Design the gear on the motor that turns a large robot on its base. The motor stands upright with its shaft down. Measured down from its flange face, a centring spigot ends at 8 mm and the plain 35 mm shaft at 60 mm. The wheel to be driven has 116 teeth of module 2.5 and 20°, thinned by 0.1 mm. Its teeth lie from 60 to 86 mm, and its axis is 182.5 mm from the motor's. A gearbox face closes the space at 90 mm. The motor is lowered in with your gear already on it, through a 90 mm hole. It gives 88 Nm at most and reaches 4,000 rpm for seconds, reversing often, in oil. Quantity: 1,500 a year.

The centre distance leaves 2 x 182.5 / 2.5 - 116 = 30 teeth. That makes the gear 80 mm across, so it passes the 90 mm hole.

The wheel's teeth start just where the shaft ends, so the gear has to hang below it. A 56 mm hub reaches up the shaft to 1 mm from the spigot and grips it over 51 mm. The bore is 0.04 mm under size and the gear goes on warm. At a friction of 0.12 the fit holds roughly 850 Nm against 88, without a key. Below the shaft the bore narrows to 20 mm.

The teeth are 30 mm wide and overlap the wheel's 26 mm at both ends, so small errors in height don't matter. I turn and hob 16MnCr5, case-harden it for wear and grind the seat. The flanks stay unground, so the teeth are thinned by 0.1 mm for backlash.

The model, in FreeCAD:

```python
"""The motor's gear. Z runs up from the lower end of the teeth, which lies 87 mm below the motor's flange face."""

import math

import FreeCAD as App
import Part
from FreeCAD import Vector

SHRINK_FITS = {24: 0.03, 25: 0.03, 32: 0.07, 35: 0.04, 136: 0.09}  # by diameter
MOTOR_SHAFT = 35
MODULE, TEETH, WIDTH, SHIFT, BACKLASH = 2.5, 30, 30, 0, 0.1
TIP = MODULE * (TEETH / 2 + 1 + SHIFT)


def polar(r, angle):
    return Vector(r * math.cos(math.radians(angle)), r * math.sin(math.radians(angle)), 0)


def turn(profile):
    """Revolves points (radius, height) about Z."""
    points = [Vector(r, 0, z) for r, z in profile]
    face = Part.Face(Part.makePolygon(points + points[:1]))
    return face.revolve(Vector(0, 0, 0), Vector(0, 0, 1), 360)


def eased(profile, edge=0.5):
    """A counterclockwise, square-cornered profile with its outside corners chamfered."""
    corners = [Vector(r, z, 0) for r, z in profile]
    points = []
    for a, b, c in zip(corners[-1:] + corners[:-1], corners, corners[1:] + corners[:1]):
        u, v = b - a, c - b
        if u.cross(v).z > 0:
            u.normalize()
            v.normalize()
            points += [b - u * edge, b + v * edge]
        else:
            points.append(b)
    return [(p.x, p.y) for p in points]


def spline(points):
    curve = Part.BSplineCurve()
    curve.interpolate(points)
    return curve.toShape()


def tooth_gaps():
    """All that the hob takes from a blank: involute gaps of 20 degrees, with a tooth on +x."""
    pressure, pitch_r = math.radians(20), MODULE * TEETH / 2
    base_r, root_r, top = pitch_r * math.cos(pressure), TIP - 2.25 * MODULE, TIP + 0.1 * MODULE
    thick = MODULE * (math.pi / 2 + 2 * SHIFT * math.tan(pressure)) - BACKLASH

    def involute(angle):
        return math.tan(angle) - angle

    def half(r):
        return math.degrees(thick / 2 / pitch_r + involute(pressure) - involute(math.acos(min(base_r / r, 1))))

    radii = [root_r + (top - root_r) * k / 4 for k in range(5)]
    edges, step = [], 360 / TEETH
    for k in range(TEETH):
        rise, fall = [[polar(r, k * step + side * half(r)) for r in radii] for side in (-1, 1)]
        edges += [spline(rise), Part.makeLine(rise[-1], fall[-1]), spline(fall[::-1]),
                  Part.makeLine(fall[0], polar(root_r, (k + 1) * step - half(root_r)))]
    teeth = Part.Face(Part.Wire(edges)).extrude(Vector(0, 0, WIDTH))
    return Part.makeCylinder(top + 2, WIDTH).cut(teeth)


def shrunk(d):
    return (d - SHRINK_FITS[d]) / 2


PINION1_FLOOR = 26
PINION1_LENGTH = 78
PINION1_BLANK = eased([(10, 0), (TIP, 0), (TIP, WIDTH), (28, WIDTH), (28, PINION1_LENGTH),
                       (shrunk(MOTOR_SHAFT), PINION1_LENGTH), (shrunk(MOTOR_SHAFT), PINION1_FLOOR), (10, PINION1_FLOOR)])

# Half a tooth pitch of rotation puts the blank's seam in a gap, so that it splits no tooth.
blank = turn(PINION1_BLANK).rotated(Vector(0, 0, 0), Vector(0, 0, 1), 180 / TEETH)

result = blank.cut(tooth_gaps())
Part.show(result)
```
